The scan lens of our laser marker screws into a holder under the head. Design that holder.

The lens has an M85 × 1 male thread, 5.5 mm long, above a barrel 90 mm across. From the barrel's top face a nose of 47 mm diameter rises 21.5 mm, thread included, and must pass up into the head. The lens weighs about 310 g.

The head's floor is 8 mm thick, flat underneath, with a 52 mm bore on the optical axis and four M3 threads on a 70 mm circle. The lens must be centred on that bore and sit square to the floor.

Dust must not get past the joint into the head. Customers see this area, so no screws should show with the lens in place. Quantity: 200 a year.

Thread, seat and spigot share one axis, so the ring is turned, from 6061 tube. The fine M85 × 1 thread is far easier to cut here than in a milled head.

A spigot 2 mm long and 51.95 mm across centres the ring in the 52 mm bore. The flat face round it closes against the floor and sets the lens square. Through the middle runs a 48 mm hole, 0.5 mm clear of the nose all round.

The web is 6 mm thick and takes four countersunk M3 screws from below. An M3 × 12 then has 6 mm of thread in the floor. The heads lie inside the threaded part, so the lens hides them.

Under the web a relief of 86 mm diameter and 2 mm height gives the threading tool its run-out. Below it remain 6 mm of thread for the lens's 5.5, which makes the ring 14 mm high. Its outside matches the 90 mm barrel.

CAD program (CadQuery, mm):

```python
"""Lens ring."""

import cadquery as cq

CLEARANCE = {3: 3.4, 4: 4.5, 5: 5.5, 6: 6.6}
SUNK_HEAD = 2.24  # ISO 10642 head, in thread diameters
LEAD_IN = 0.5

SPIGOT_PLAY = 0.05
LENS_D = 90
LENS_THREAD = 85
RING_H, RING_WEB, RING_BORE, RING_SPIGOT_D, RING_SPIGOT_L, RING_PCD, RING_RELIEF = 14, 6, 48, 52, 2, 70, (86, 2)

# The underside of the web, facing down
underside = cq.Workplane(cq.Plane(origin=(0, 0, -RING_WEB), xDir=(1, 0, 0), normal=(0, 0, -1)))

ring = (
    cq.Workplane("XY")
    .circle(LENS_D / 2)
    .extrude(-RING_H)
    .union(cq.Workplane("XY").circle((RING_SPIGOT_D - SPIGOT_PLAY) / 2).extrude(RING_SPIGOT_L))
    .faces(">Z")
    .edges()
    .chamfer(LEAD_IN)
    .faces(">Z")
    .workplane(origin=(0, 0, 0))
    .hole(RING_BORE)
    .copyWorkplane(underside)
    .circle(LENS_THREAD / 2)
    .cutBlind(RING_H - RING_WEB)
    .copyWorkplane(underside)
    .circle(RING_RELIEF[0] / 2)
    .cutBlind(RING_RELIEF[1])
    .copyWorkplane(underside)
    .polarArray(RING_PCD / 2, 45, 360, 4)
    .cskHole(CLEARANCE[3], SUNK_HEAD * 3, 90, depth=RING_WEB)
)

result = ring
```
